Plate outboard of a pool cleaner's track that holds the outer ends of its running gear. Positions are x/z from the floor at mid-length; y is measured from the machine's middle.

- Four chassis posts, 10 mm across, end at y 197.3: ±33/115 and ±84/46. Each takes a 4.2 mm tapping screw.
- Axles, 10 mm, at ±154/47.5, end at y 204.3. The track pulls each inward with about 140 N.
- Drive pulley at 0/80, in a bush 14 mm outside and 9 long. Its gear, 76.5 across, reaches y 201.4.
- Pinion below it at 0/35, 19 across, reaches y 201.6 on a 6 mm pin that ends at y 208.2. Only one side of the machine has the pinion.
- Idler pins, 6 mm, at ±57/80, pushed in from outside. They end at y 213.9, and ribs in the skirt keep them in.
- The skirt bears at y 212.5, with 3.5 x 13 tapping screws at ±28/100, and has 4 mm pegs at ±140/47.5. The screws' tips end at y 202.3, 0.9 mm short of the gear, so they can't be longer.
- Works in water with sand. 40,000 a year.

The gear stands out past the ends of the posts, so a flat plate won't do. I mould a 3 mm ABS plate with a rim to y 205.5 and put the gears in a recess whose floor is at y 202, 0.6 mm clear of the wheel. The recess is open below, so sand falls out instead of packing into the teeth. Both sides get it, which keeps one mould for the two frames.

The outline runs from the drive down to the two axles and leaves out the corners that carry nothing. The rim stiffens it against the track's pull, which runs lengthwise; upright 2 mm ribs tie the rim's upper and lower edges together.

Collars 2.5 mm deep fit over the two upper posts and centre the frame; the lower screws have clearance. Axle and crank-pin holes are blind, so they also stop the ends. The idler holes go through, with a chamfer outside, because those pins enter last. The skirt's pegs get slots, so they locate it in height only.

The part in CadQuery (millimetres):

```python
"""Side frame. Outboard of the track: carries the ends of axles and pins, the drive pulley's bush and the skirt."""

import math
import cadquery as cq

THIN = 2.5  # walls of rim and gear recess, and floors of the axle holes
DRAFT = 1
CORNER_R, ROOT_R = 1.4, 0.8  # inside corners at the foot of the rim, and round the floor of the gear recess
PILOT = 2.8
BOSS = 7.5
BIG_CLEAR = 4.5
AXLE_X, AXLE_Z = 154, 47.5
AXLE_D = 10
AXLE_Y = 204.3
AXLE_PLAY = 0.4
TRACK_Y = 173
TRACK_W = 20
DRIVE_Z = 80
IDLER_X = 57
PIVOT_PIN_D = 6
CRANK_PIN_L = 45
POST_D, LOCATING_POST, POST = 10, (33, 115), (84, 46)
FRAME_Y, FRAME_T, FRAME_RIM = 197.3, 3, 205.5  # side frame outboard of the track
STUB_D = 12
MODULE = 1.5
GEAR_TEETH = 50
PINION_TEETH = 10
SHIFT = 0.4
GEAR_W = 8
GEAR_PLAY = 0.6
CRANK_Z = DRIVE_Z - MODULE * (GEAR_TEETH + PINION_TEETH) / 2
TUB_Y = 164.5
TUB_Z = 20
TUB_WALL = 3
SKIRT_LOW = 34
SKIRT_SCREW, SKIRT_SEAT = (28, 100), 212.5
SKIRT_PEG = (AXLE_X - 14, AXLE_Z)  # enters a slot in the side frame
BUSH_WALL = 1


def tan(degrees):
    return math.tan(math.radians(degrees))


def both(u, v):
    return [(u, v), (-u, v)]


def mirrored(half):
    """Corners with u >= 0, completed by their mirror image."""
    return [*half, *((-p[0], *p[1:]) for p in half[::-1] if p[0])]


def outline(corners, y, grow=0.0):
    """A closed wire at y through clockwise corners (x, z, radius), moved outward by grow."""
    points, count = [cq.Vector(x, y, z) for x, z, r in corners], len(corners)
    ways = [(points[(k + 1) % count] - points[k]).normalized() for k in range(count)]
    out = [way.cross(cq.Vector(0, 1, 0)) for way in ways]
    arcs = []
    for k, (x, z, r) in enumerate(corners):
        before, after = ways[k - 1], ways[k]
        turn = math.atan2(before.cross(after).y, before.dot(after))  # positive at outside corners
        p = points[k] + (out[k - 1] + out[k]) * (grow / (1 + math.cos(turn)))
        back = (r + math.copysign(grow, grow * turn)) * math.tan(abs(turn) / 2)
        middle = p + (after - before).normalized() * (back * math.tan(abs(turn) / 4))
        arcs.append((p - before * back, middle, p + after * back))
    edges = []
    for k, arc in enumerate(arcs):
        edges.append(cq.Edge.makeThreePointArc(*arc))
        edges.append(cq.Edge.makeLine(arc[2], arcs[(k + 1) % count][0]))
    return cq.Wire.assembleEdges(edges)


def prism(corners, start, end, draft=0, grow=0.0):
    """A solid from start to end along y that narrows by the draft."""
    ends = [outline(corners, start, grow), outline(corners, end, grow - abs(end - start) * tan(draft))]
    return cq.Workplane(obj=cq.Solid.makeLoft(ends, True))


def peg(at, d, start, end, draft=0):
    """A round boss or hole along y, d across at start, that narrows by the draft."""
    base, way, length = cq.Vector(at[0], start, at[1]), cq.Vector(0, end - start, 0), abs(end - start)
    if draft:
        return cq.Workplane(obj=cq.Solid.makeCone(d / 2, d / 2 - length * tan(draft), length, base, way))
    return cq.Workplane(obj=cq.Solid.makeCylinder(d / 2, length, base, way))


def pilot(at, start, end, d=PILOT):
    """The hole for a tapping screw, drafted from its mouth at start."""
    return peg(at, d, start, end, 0.55)


def tub_y(z):
    return TUB_Y + (z - TUB_Z) * tan(DRAFT)


def pin_seat(z):
    """The floor of a pin's seat in the side wall."""
    return tub_y(z) - TUB_WALL + 1.4


def led_in(at, d, start, end, draft=0, lead=0.6):
    """A hole with a chamfer at its mouth."""
    mouth = peg(at, d + 2 * lead, start, start + math.copysign(lead + 0.3, end - start), 45)
    return peg(at, d, start, end, draft).union(mouth)


IDLERS, FRAME_POSTS = both(IDLER_X, DRIVE_Z), both(*LOCATING_POST) + both(*POST)
RIM_END = TRACK_Y + TRACK_W + 0.4
GEAR_END, CRANK_SEAT = RIM_END + GEAR_W, pin_seat(CRANK_Z) + CRANK_PIN_L + 0.4
RECESS_Y, FRAME_LOW, FRAME_TOP = GEAR_END + GEAR_PLAY, CRANK_Z - 9.5, 127
FRAME = mirrored([(18, FRAME_TOP, 30), (43, 123, 9), (74, 90, 14), (104, 62, 20), (AXLE_X + 13, 62, 13), (AXLE_X + 13, SKIRT_LOW, 13), (24, SKIRT_LOW, 8), (12, FRAME_LOW, 8)])


def gear_recess(grow, end):
    """Room in the side frame for the drive pulley's gear and the pinion, open below so that sand falls out."""
    wheel, pinion = (MODULE * (teeth / 2 + 1 + shift) + 1 + grow for teeth, shift in ((GEAR_TEETH, -SHIFT), (PINION_TEETH, SHIFT)))
    chute = (
        cq.Workplane("ZX", origin=(0, FRAME_Y, DRIVE_Z / 2))
        .rect(DRIVE_Z, 2 * pinion)
        .extrude(end - FRAME_Y, taper=DRAFT)
    )
    necks = cq.selectors.BoxSelector((-wheel, FRAME_Y + 1, FRAME_LOW), (wheel, end - 1, DRIVE_Z - wheel / 2))
    return (
        peg((0, DRIVE_Z), 2 * wheel, FRAME_Y, end, DRAFT)
        .union(chute)
        .edges(necks)
        .fillet(4 - grow)
        .faces(">Y")
        .edges("not <Z")
        .fillet(ROOT_R + grow)
    )


face = FRAME_Y + FRAME_T
frame = prism(FRAME, FRAME_Y, FRAME_RIM, DRAFT).cut(
    prism(FRAME, face, FRAME_RIM + 1, -DRAFT, -THIN).faces("<Y").edges().fillet(CORNER_R)
)
for u, z in ((68, 95), (112, 61)):
    low = SKIRT_LOW + 1
    frame = frame.union(
        cq.Workplane("ZX", origin=(0, face - 1, (low + z) / 2))
        .pushPoints([(0, u), (0, -u)])
        .rect(z - low, 2)
        .extrude(FRAME_RIM - 0.5 - (face - 1), taper=DRAFT)
    )
frame = (
    frame.union(gear_recess(THIN, RECESS_Y + FRAME_T).intersect(prism(FRAME, FRAME_Y, FRAME_RIM, grow=-1)))
    .cut(gear_recess(0, RECESS_Y))
    .union(peg((0, DRIVE_Z), STUB_D + 8, RECESS_Y + 1, FRAME_Y, DRAFT))
    .cut(led_in((0, DRIVE_Z), STUB_D + 2 * BUSH_WALL + 0.04, FRAME_Y, FRAME_RIM + 1, 0.5, 0.4))
)
for at in both(AXLE_X, AXLE_Z):
    frame = frame.union(peg(at, AXLE_D + 6, face - 1, AXLE_Y + AXLE_PLAY + THIN, DRAFT))
    frame = frame.cut(led_in(at, AXLE_D + 0.3, FRAME_Y, AXLE_Y + AXLE_PLAY, 0.5, 1))
for at in IDLERS:
    frame = frame.union(peg(at, 11, face - 1, FRAME_RIM, DRAFT))
frame = frame.union(peg((0, CRANK_Z), 11, RECESS_Y + 1, CRANK_SEAT + 2, DRAFT))
for at in IDLERS:
    frame = frame.cut(led_in(at, PIVOT_PIN_D + 0.2, FRAME_RIM, FRAME_Y - 1, 0.5))
frame = frame.cut(led_in((0, CRANK_Z), PIVOT_PIN_D + 0.2, RECESS_Y, CRANK_SEAT, 0.5, 1))
for at in both(*LOCATING_POST):  # collars that centre the frame on the upper posts
    frame = frame.union(peg(at, POST_D + 4.5, FRAME_Y + 1, FRAME_Y - 2.5, DRAFT))
    frame = frame.cut(led_in(at, POST_D + 0.15, FRAME_Y - 2.5, FRAME_Y, lead=0.8))
below = cq.Workplane("XZ", origin=(0, FRAME_Y - 1, 0))
frame = frame.cut(below.pushPoints(both(*SKIRT_PEG)).slot2D(6, 4.3).extrude(-(FRAME_T + 2)))
for at in both(*SKIRT_SCREW):
    frame = frame.union(peg(at, BOSS + 0.5, RECESS_Y + 1, SKIRT_SEAT, DRAFT))
    frame = frame.cut(pilot(at, SKIRT_SEAT, FRAME_Y - 1))
frame = frame.cut(below.pushPoints(FRAME_POSTS).circle(BIG_CLEAR / 2).extrude(-(FRAME_T + 2)))

result = frame
```
